A vacuum oven's square chamber is heated from outside, in an air space that must be plugged at its front end so that hot air, at up to about 290 °C, does not reach the front panel. Four identical pieces, 1,600 a year, are to fill the ring between the heat spreaders, whose outer faces form a 317 mm square, and the outer insulation, a 361 mm square on the same centre. Along the chamber the space runs from the back of the front insulation to the heaters 40 mm behind it; 12 mm behind that same face a pipe leaves the middle of the roof and of both side walls, with an end of up to 19 mm diameter over which the piece is pushed from outside. On the roof and the floor the spreaders leave the middle 90 mm of the chamber's wall bare, 3 mm further in than their outer faces.

One shape has to close all four sides of a square ring. Each strip is 339 mm long, the inner square plus one thickness, so it starts flush with the inner corner and runs on over the end of the next strip. Four of them close the corners with no mitres and no left or right versions.

Ceramic fibre board stands the 290 °C and keeps its shape as a narrow strip, where loose wool would sag. It is sawn from slab and slotted with a 20 mm cutter. The 22 mm thickness fills the space between spreaders and outer insulation, and the 36 mm width stops 4 mm short of the heaters. On the roof and the floor the flat strip alone would leave a gap 90 mm wide and 3 mm high under it, between the spreaders, and let hot air through to the front. Before they are fitted, those two strips therefore each get a pad of 3 mm ceramic fibre paper, 90 by 36 mm, cemented under them with its length centred on the pipe's slot, which lies 11 mm off the strip's own middle, and cut out for the pipe like the strip. The pad is a separate piece, because on the side walls the spreaders fill its place.

The pipe passes through a slot 20 mm wide, open to the front edge, which clears the largest pipe end by 0.5 mm a side. A round 19 mm hole would have no clearance there, and would leave only 2.5 mm of board to the front edge, which is likely to break as the strip is pushed on. The 14 mm of board behind the slot still plugs the space. The model shows the strip alone, without the pads. The slot's centre line lies 158.5 mm from one end and 180.5 mm from the other, because the strip is offset from the middle of its wall. The floor has no pipe, so the slot is unused there, which costs less than stocking a second kind of strip.

The model, in build123d:

```python
"""Collar insulation. The back of the front insulation is at x = 56, the middle of the wall at y = 0, the face on the spreaders at z = 0."""

from build123d import *

PORT_X = 68
HALF = 152.5
WALL = 3
OUTER = HALF + WALL
BAND_H = 25
JACKET = OUTER + BAND_H
WOOL_X = (56, 548)
WOOL_COLLAR = 36
SPREADER_T = 3  # on roof and floor a separate pad this thick fills the gap between the spreaders
HOT_FACE = OUTER + SPREADER_T

with BuildPart() as strip:
    with BuildSketch():
        with Locations((WOOL_X[0] + WOOL_COLLAR / 2, (JACKET - HOT_FACE) / 2)):
            Rectangle(WOOL_COLLAR, JACKET + HOT_FACE)
        with Locations((WOOL_X[0], 0)):
            SlotCenterToCenter(2 * (PORT_X - WOOL_X[0]), 20, mode=Mode.SUBTRACT)  # open to the front edge; clears a 19 mm pipe end
    extrude(amount=JACKET - HOT_FACE)

result = strip.part
```
